- An alternator's shaft fan must draw air only from inside the machine, not from its own outlet side. This part closes the ring between stator housing and fan.
- Datum: the housing's front face, on the shaft's axis; plus is toward the fan.
- Seat: a bore of 476 mm, 7 deep, with a shoulder that narrows to 472.6.
- An adaptor's spigot, 440 inside, enters that bore to -5. The 440 bore goes on to +14.
- The fan's vanes start at +46, between radii 125 and 204, and turn at 1,800 rpm.
- The rotor, 297 in diameter, is threaded through this part at assembly.
- Warm, damp air; 1,200 a year.

The part has to step from a seat at -7 to just short of vanes at +46, and it is round throughout. That makes it a dish, spun from a 1.5 mm steel blank. At 1,200 a year a spinning chuck costs far less than a draw die.

- The rim is 475.4 across and rests on the shoulder. The spigot leaves 2 mm for it, so 0.5 remains for sealant.
- The wall flares from radius 205 to 211 over 48.5 of depth. The 7° slope lets the dish off its chuck, and it clears the 440 bore.
- The floor's front lies at +43, 3 mm from the vanes. A wider gap would leak more air back.
- The eye is 316, so the 297 rotor passes with 9.5 all round.
- No bend is tighter than 4.5, three thicknesses.

Powder coat keeps off rust.

The model, in CadQuery:

```python
"""Air baffle.

The origin is on the shaft's axis, at the floor's rear face: +41.5 from the housing's front face. Here z runs away from the fan.
SHELL_X and AIR_BAFFLE_X count along the shaft toward the fan, from a zero that puts the housing's front face at -160.
"""

import math
import cadquery as cq

DRAFT = 1
SHELL_X = (-680, -160)
MOUTH_D = 476
MOUTH_L = 7
AIR_BAFFLE_X, AIR_BAFFLE_EYE, AIR_BAFFLE_R = -118.5, 316, (205, 211)
SCREEN_T = 1.5


def turned(profile):
    """Revolves (r, z) points about z. A third figure rounds that corner."""
    points = [point[:2] for point in profile]
    section = cq.Sketch().polygon(points + points[:1])
    for x, y, r in (point for point in profile if len(point) == 3):
        section = section.reset().vertices(cq.selectors.NearestToPointSelector((x, y, 0))).fillet(r)
    return cq.Workplane("XZ").placeSketch(section.reset()).revolve(360, (0, 0, 0), (0, 1, 0))


def lean(height, angle=DRAFT):
    return height * math.tan(math.radians(angle))


# Its inside runs from the eye to the rim that lies in the shell's mouth.
eye, rim = AIR_BAFFLE_EYE / 2, MOUTH_D / 2 - 0.3
depth = AIR_BAFFLE_X - SHELL_X[1] + MOUTH_L
floor, mouth_r = AIR_BAFFLE_R
shift = lean(SCREEN_T, math.degrees(math.atan2(depth, mouth_r - floor)) / 2)

result = turned([(eye, -SCREEN_T), (floor + shift, -SCREEN_T, 6 + SCREEN_T), (mouth_r + shift, depth - SCREEN_T, 6 - SCREEN_T), (rim, depth - SCREEN_T),
                 (rim, depth), (mouth_r, depth, 6), (floor, 0, 6), (eye, 0)])
```
